- Four-armed lever that a model builder screws on a servo's shaft to pull a linkage.
- Shaft: 25 V-shaped teeth, 5.9 mm across the tips and 5.3 mm at the roots, 3.9 mm long. An M3 × 5 screw with a 7 mm head enters its end.
- A round boss on the case, 12 mm across, ends at the foot of the teeth, and the flat top of the case lies 1 mm lower. The arms must turn clear of both.
- Linkage ends: 1.5 mm wire, at a choice of radii that covers 15 to 20 mm.
- Torque 1.43 N m at stall, a pull of 72 N at 20 mm.
- No play on the shaft; fitted and removed by hand.
- Outdoors, damp air.
- One with each servo, 50,000 a year.

Glass-filled nylon is stiff enough for the arms and still gives a little in the socket. Moulding forms the teeth, so no horn is broached.

The socket is 3.4 mm deep. A 0.45 mm chamfer centres it, and its draft ends 0.04 mm undersize at the floor, so the screw wedges it tight without play. Above it, 1.6 mm of web takes the screw head and leaves 3.4 mm of the screw for the thread.

The arms are 2.7 mm thick and span 54 and 50 mm. They sit at the far end of a 10.4 mm hub, which lifts them clear of the case. They taper from 12 to 8.8 mm wide. With the pull at 19.5 mm, the section at the hub sees 73 × 14.3/56 ≈ 19 MPa.

Holes of 1.6 mm lie at 12, 18 and 24 mm on the long pair and at 14 and 19.5 mm on the short pair, so turning the horn gives further radii. Holes of 1.5 mm would leave the 1.5 mm wire no clearance, so it would bind or not go in. They must measure 1.6 mm in the moulded horn, which gives the wire 0.1 mm.

The model, in build123d:

```python
"""Cross horn, upside down: the face under the screw's head lies on z = 0, and the socket opens upward, toward the case."""

from math import cos, pi, radians, sin, tan
from build123d import *

draft = 0.5
spline_teeth = 25
spline_d = 5.9
spline_root_d = 5.3
spline_land = 0.08
hub_d = 10.4
horn_socket_h = 3.4
horn_hole_d = 3.1
link_d = 1.6  # clears the linkage's 1.5 mm wire
horn_grip, horn_lead_in = 0.04, 0.45  # the socket is so much undersize at its floor
cross_t, cross_h, cross_root_w, cross_tip_w, cross_arms = 2.7, 5, 12, 8.8, (27, 25)
cross_long_holes, cross_short_holes, cross_slot_w, cross_dish_w, cross_dish, cross_recess = (12, 18, 24), (14, 19.5), 2.4, 5, (7.5, 21.5), 0.25
UP = (Align.CENTER, Align.CENTER, Align.MIN)
lean = tan(radians(draft))


def level(z):
    return Plane.XY.offset(z)


def at_angle(r, angle):
    return r * cos(angle), r * sin(angle)


def spline_corners(grow=0):
    """The V teeth of the 25T servo spline, with a narrow land at tip and root."""
    tip, root, step = (spline_d + grow) / 2, (spline_root_d + grow) / 2, 2 * pi / spline_teeth
    tip_half, root_half = spline_land / spline_d, step / 2 - spline_land / spline_root_d
    tooth = [(root, -root_half), (tip, -tip_half), (tip, tip_half), (root, root_half)]
    return [at_angle(r, k * step + turn) for k in range(spline_teeth) for r, turn in tooth]


def spline_outline(z, grow=0):
    with BuildSketch(level(z)) as teeth:
        Polygon(*spline_corners(grow), align=None)
    return teeth.sketch


def horn_socket():
    """For the 25T servo spline, its mouth on z = 0: a chamfer centres it, and its draft wedges tight as the horn is pushed home."""
    with BuildPart() as socket:
        loft([spline_outline(0, 2 * horn_socket_h * lean - horn_grip).face(), spline_outline(horn_socket_h, -horn_grip).face()], ruled=True)
        mouth_r = spline_d / 2 + 0.1
        Cone(mouth_r, mouth_r - horn_lead_in, horn_lead_in, align=UP)
    return socket.part


def hub_root(horn, z):
    """The edge where the hub meets the horn's plate."""
    return horn.edges().filter_by(GeomType.CIRCLE).filter_by_position(Axis.Z, z, z).filter_by(lambda edge: abs(2 * edge.radius - hub_d) < 0.01)


def tapered_arm(length, root_w, tip_w):
    """A double arm along X with round ends."""
    reach = length - tip_w / 2
    half = [(-reach, tip_w / 2), (0, root_w / 2), (reach, tip_w / 2)]
    with BuildSketch() as arm:
        with BuildLine():
            Polyline(*half)
            ThreePointArc(half[2], (length, 0), (reach, -tip_w / 2))
            Polyline(*[(x, -y) for x, y in half[::-1]])
            ThreePointArc((-reach, -tip_w / 2), (-length, 0), half[0])
        make_face()
    return arm.sketch


with BuildPart() as horn:
    with BuildSketch() as plan:
        add(tapered_arm(cross_arms[0], cross_root_w, cross_tip_w))
        add(tapered_arm(cross_arms[1], cross_root_w, cross_tip_w), rotation=90)
        fillet(plan.vertices().sort_by_distance((0, 0, 0))[:4], 1.5)
    extrude(amount=cross_t)
    fillet(horn.edges().group_by(Axis.Z)[-1], 0.3)
    Cylinder(hub_d / 2, cross_h, align=UP)
    fillet(hub_root(horn, cross_t), 0.3)
    with BuildSketch(level(cross_t)):
        with PolarLocations(sum(cross_dish) / 2, 2, 90):
            SlotOverall(cross_dish[1] - cross_dish[0], cross_dish_w)
    extrude(amount=-cross_recess, mode=Mode.SUBTRACT)
    for holes, angle, depth in ((cross_long_holes, 0, cross_recess), (cross_short_holes, 90, 2 * cross_recess)):
        with BuildSketch(level(cross_t)):
            with PolarLocations((holes[0] + holes[-1]) / 2, 2, angle):
                SlotCenterToCenter(holes[-1] - holes[0], cross_slot_w)
        extrude(amount=-depth, mode=Mode.SUBTRACT)
        for r in holes:
            with PolarLocations(r, 2, angle):
                Hole(link_d / 2)
    socket = horn_socket()
    with Locations(Location((0, 0, cross_h), (180, 0, 0))):
        add(socket, mode=Mode.SUBTRACT)
    Hole(horn_hole_d / 2)

result = horn.part
```
